We need the upper cross-members of a robot's floor stand, four per stand and 240 a year. Each joins two legs of 45 mm square steel tube whose facing sides are 280 mm apart, and lies on the line between the legs' centres. A 12 mm steel plate rests along the member's top and carries the robot. Take the middle of the top face as datum: legs at ±140 mm, plate at 0.

With the robot stretched out over one side, count on 1.25 kN pressing down at mid-length. Stay within the legs' 45 mm width. The legs' walls close both ends. The stand lives in a dry classroom and is painted as a whole. The shop has a saw, a drill and a welder.

The job is a short beam between two posts, so square tube sawn to 280 mm does it, in S235 because it must weld to steel legs and plate. I choose 40 × 40 × 2.5 mm, which sits 2.5 mm inside the legs on each side.

As a simply supported beam it sees 1,250 N × 280 / 4 = 87.5 N·m. The section modulus is about 4,300 mm³, so the stress is about 20 MPa against a yield of 235 MPa. The flat top gives the plate a full-length line to be welded along.

Once both ends are welded shut, heated air would blow through the last of the bead. A 5 mm hole in the middle of one side lets it out. There is nothing else to machine.

The model, in CadQuery:

```python
"""Top rail. The tube lies along z with the origin at its centre; the brief's datum, the middle of the top face, is at y = -20."""

import cadquery as cq

STAND = 370
LEG = (45, 2.5)
TOP_RAIL = (40, 2.5)
TUBE_CORNER = 3
VENT = 5
RAIL_LENGTH = STAND - 2 * LEG[0]

tube = TOP_RAIL
length = RAIL_LENGTH
inside = tube[0] - 2 * tube[1]

bore = (
    cq.Workplane("XY")
    .box(inside, inside, length)
    .edges("|Z")
    .fillet(TUBE_CORNER - tube[1])
)

bar = (
    cq.Workplane("XY")
    .box(tube[0], tube[0], length)
    .edges("|Z")
    .fillet(TUBE_CORNER)
    .cut(bore)
)

# lets the air out while it is welded
vent = (
    cq.Workplane("YZ", origin=(tube[0] / 2, 0, 0))
    .circle(VENT / 2)
    .extrude(-tube[1])
)

result = bar.cut(vent)
```
